Datum: middle of the plate's nest, at the height of the plate's foot; x right, y back.
- Carries a 96-well plate, 127.76 x 85.48 mm with up to 0.5 mm of tolerance, 14.35 high, on a motorised stage. A gripper or fingers take it by its long sides.
- Also holds a 0.2 ml tube (17° cone) and a 0.75 ml tube (7.9 mm body, 20 below its collar).
- The stage brings x = -55 to 80, and y from -35 back, under the sampling capillary.
- Sits on an arm 40 wide, centred at x = 0.3, top 12 below the datum, with 3.4 mm holes at x = ±13, y = -20 and 30.
- A spring clip 14 wide, at 45° across the front left corner, pushes the plate with 2 N. Its two M2 screws are 8 apart, 17 below the datum.
- Must catch 30 ml of spilt sample and stand 70% isopropanol.
- 300 a year.

Acetal mills cleanly and stands the wiping, and 300 a year does not call for a mould. The nest is 128.4 x 86.2 mm, so the largest plate still has 0.14 mm. Walls 11 mm high leave the plate 3.35 mm proud. Their top 2.6 mm leans out at 30°, which forgives 1.5 mm of aim. The long sides are open over 90 mm for the gripper.

Under the plate lies a sump of 90 x 94 x 6 mm. An island of 36 x 70 mm stays standing in it, because the four M3 holes from below rise to 2 mm under the datum and would otherwise pierce the floor. That leaves 35 ml.

A slot 40.2 mm wide underneath squares the tray on its arm. Both tubes stand to the right of the nest in blind holes, so drips stay in. The front left corner is cut at 45° for the clip. The cut also takes 6 mm of the nest's floor along each wall and opens it to the outside, so a spill that runs down this corner of the plate misses the sump. From the tray alone, up to all 30 ml would drip into the machine, so a drip pan hangs under this corner. It is a piece of its own, also of acetal, and is asked of the stage's designer. The step behind the clip also drains over the tray's front and left sides, so the pan stands 3 mm out past both: 51 x 51 x 14 mm inside with 1 mm walls, which holds 36 ml. Its rim lies against the tray's underside. It clears the arm by 2.3 mm and, with the plate's rear row under the capillary, the housing by 1.1 mm.

A flange 10 mm wide and 4 mm thick along the pan's rear rim takes two M3 x 12 screws from below. The tray has their holes, 10 mm deep, at x = -60 and -32, y = 4. Undone, they let the pan down for emptying.

The model, in CadQuery:

```python
"""Plate tray."""

from math import radians, tan
import cadquery as cq

PLATE = (127.76, 85.48)  # SBS plate
NEST, NEST_H, LEAD_IN, TRAY, TRAY_T, TRAY_FLOOR, ARM_X = (128.4, 86.2), 11, 2.6, (142, 100), 20, 12, 20  # SBS nest
SUMP, SUMP_DEPTH = (90, 94), 6  # takes 35 ml, more than a full plate
PLATE_AT = ((NEST[0] - PLATE[0]) / 2, (NEST[1] - PLATE[1]) / 2)  # the plate lies against the right and rear walls
LADDER, BUFFER, TUBE_CONE, SOCKET_D, SOCKET_L, TIP_D = (75, -31), (75, -17), tan(radians(8.5)), 6.4, 12.5, 2.8  # 0.2 ml tube: a cone of 17 degrees
PLATE_R = 3.2
CLIP_T = 0.2
CLIP_PRESS = 1.8
CLIP_LEAN = 2
CLIP_ROOT = -13.5
PAN_BOLTS = [(-60, 4), (-32, 4)]  # for the flange of the drip pan under the clip's corner


def block(length, width, z0, z1, x=0, y=0):
    """A block about x, y, between two heights."""
    return cq.Workplane("XY", origin=(x, y, z0)).box(length, width, z1 - z0, centered=(True, True, False))


def holes(d, depth, points, z):
    """Round holes down from z."""
    return cq.Workplane("XY", origin=(0, 0, z)).pushPoints(points).circle(d / 2).extrude(-depth)


tray_length = TRAY[0] / 2 + LADDER[0] + 8
tray = block(tray_length, TRAY[1], -TRAY_T, NEST_H, x=(tray_length - TRAY[0]) / 2).edges("|Z").fillet(3)
tray = tray.cut(block(*NEST, 0, NEST_H))

# the walls have the plate before the clip meets it
lead_in = (
    cq.Workplane("XY", origin=(0, 0, NEST_H - LEAD_IN))
    .rect(*NEST)
    .workplane(offset=LEAD_IN)
    .rect(*[side + 2 * LEAD_IN * tan(radians(30)) for side in NEST])
    .loft(ruled=True)
)
tray = tray.cut(lead_in)
nest_corners = [(i * (NEST[0] - 3) / 2, j * (NEST[1] - 3) / 2) for i in (-1, 1) for j in (-1, 1)]
tray = tray.cut(holes(9, NEST_H, nest_corners, NEST_H))
tray = tray.cut(block(SUMP[0], 2 * TRAY[1], 0, NEST_H))  # the long sides are open to a gripper

sump = block(*SUMP, -SUMP_DEPTH, 0).edges("|Z").fillet(8.5)
island = block(2 * ARM_X - 4, 70, -SUMP_DEPTH, 0).edges("|Z").fillet(5)  # an island over the screws
tray = tray.cut(sump.cut(island))

# the arm squares the tray
tray = tray.cut(block(2 * ARM_X + 0.2, 2 * TRAY[1], -TRAY_T, -TRAY_FLOOR, x=PLATE_AT[0]))

socket = cq.Solid.makeCone(
    SOCKET_D / 2 - SOCKET_L * TUBE_CONE, SOCKET_D / 2, SOCKET_L, cq.Vector(*LADDER, NEST_H - SOCKET_L)
)
tray = tray.cut(cq.Workplane(obj=socket))
tray = tray.cut(holes(TIP_D, SOCKET_L + 2, [LADDER], NEST_H))  # the tip hangs free
tray = tray.cut(holes(8.1, 22, [BUFFER], NEST_H))  # 0.75 ml tube, which hangs by its collar

# the clip's seat, across the front left corner
clip_shift = (CLIP_T - PLATE_R) / 2**0.5
corner = cq.Plane(
    origin=(
        PLATE_AT[0] - PLATE[0] / 2 + PLATE_R + clip_shift,
        PLATE_AT[1] - PLATE[1] / 2 + PLATE_R + clip_shift,
        0,
    ),
    xDir=(1, -1, 0),
    normal=(0, 0, 1),
)
for y, z in ((-CLIP_LEAN, -TRAY_T), (CLIP_PRESS, CLIP_ROOT - 0.5)):
    tray = tray.cut(cq.Workplane(corner).workplane(offset=z).center(0, y - 15).rect(60, 30).extrude(NEST_H - z))

clip_face = cq.Plane(
    origin=corner.toWorldCoords((0, -CLIP_LEAN, 3 - TRAY_T)), xDir=corner.xDir, normal=corner.yDir
)
tray = tray.cut(cq.Workplane(clip_face).pushPoints([(-4, 0), (4, 0)]).circle(1).extrude(7))

tray_bolts = cq.Workplane("XY", origin=(0, 5, -TRAY_FLOOR)).rarray(26, 50, 2, 2).circle(1.5).extrude(10)
tray = tray.cut(tray_bolts)
tray = tray.cut(holes(3, 10, PAN_BOLTS, 10 - TRAY_T))  # the pan catches what the clip's cut lets out

result = tray
```
